- Purpose: trap the edge of the glass tape that binds a rotor's magnets, so that it cannot fray or lift at 2,000 rpm.
- Datum: end face of the rotor's rim, z = 0, outward positive.
- Rim: radius 47 to 50. The tape on it is 0.4 thick, ends at z = -1.5, and begins to climb toward the magnets at z = -9.5.
- Over the magnets the finished tape has radius 52.9; the rotor must pass a stator bore of radius 53.5.
- The tape's epoxy is still wet when this part goes on.
- It lies close to the magnets' ends and must not draw their flux.
- About 100 °C; 6,000 a year, two to a rotor.

The ring fills the step that the tape leaves at the rotor's end. I turn it from 304 tube and part it off; the grade is non-magnetic, so it takes no flux from the magnets.

Its section is an L. The long leg reaches 9.5 mm over the rim, just to where the tape begins to climb. Its inner radius is 50.475, which leaves 0.075 mm over the tape for resin, and a 0.6 mm chamfer at the mouth keeps it from scraping the tape back as it slides on. The outer radius is 52.9, level with the tape on the magnets, so the rotor still passes the stator with 0.6 mm to spare.

The short leg is 1.5 mm thick and closes over the rim's end. It stops the ring at the right depth and covers the tape's cut edge.

The part in build123d (millimetres):

```python
"""Band ring."""

import math
from build123d import *

GLUE = 0.15  # play of a glued seat
LEAD = 0.6  # lead-in chamfers
CORE_D = 81
MAGNET_T = 12
MAGNET_R = CORE_D / 2 + MAGNET_T
BAND_T = 0.4
END_RIM_R = (47, 50)
BAND_RING_L, BAND_RING_T = 11, 1.5


def outline(points, plane=Plane.XY):
    """A sketch through the points; a third number rounds that corner."""
    if sum(a[0] * b[1] - b[0] * a[1] for a, b in zip(points, [*points[1:], points[0]])) < 0:
        points = points[::-1]
    with BuildSketch(plane) as sketch:
        Polygon(*[p[:2] for p in points], align=None)
        for radius in sorted({p[2] for p in points if len(p) > 2}):
            corners = [p[:2] for p in points if p[2:] == (radius,)]
            fillet([v for v in sketch.vertices() if any(math.dist((v.X, v.Y), c) < 1e-4 for c in corners)], radius)
    return sketch.sketch


def section(points):
    """Half a section through the axis, to be revolved."""
    return outline(points, Plane.XZ)


BAND_RING_R = (END_RIM_R[1] + BAND_T + GLUE / 2, MAGNET_R + BAND_T)

inner, outer = BAND_RING_R
with BuildPart() as ring:
    revolve(section([(END_RIM_R[0], 0), (inner, 0), (inner, BAND_RING_T - BAND_RING_L + LEAD), (inner + LEAD, BAND_RING_T - BAND_RING_L), (outer, BAND_RING_T - BAND_RING_L), (outer, BAND_RING_T), (END_RIM_R[0], BAND_RING_T)]), Axis.Z)

result = ring.part
```
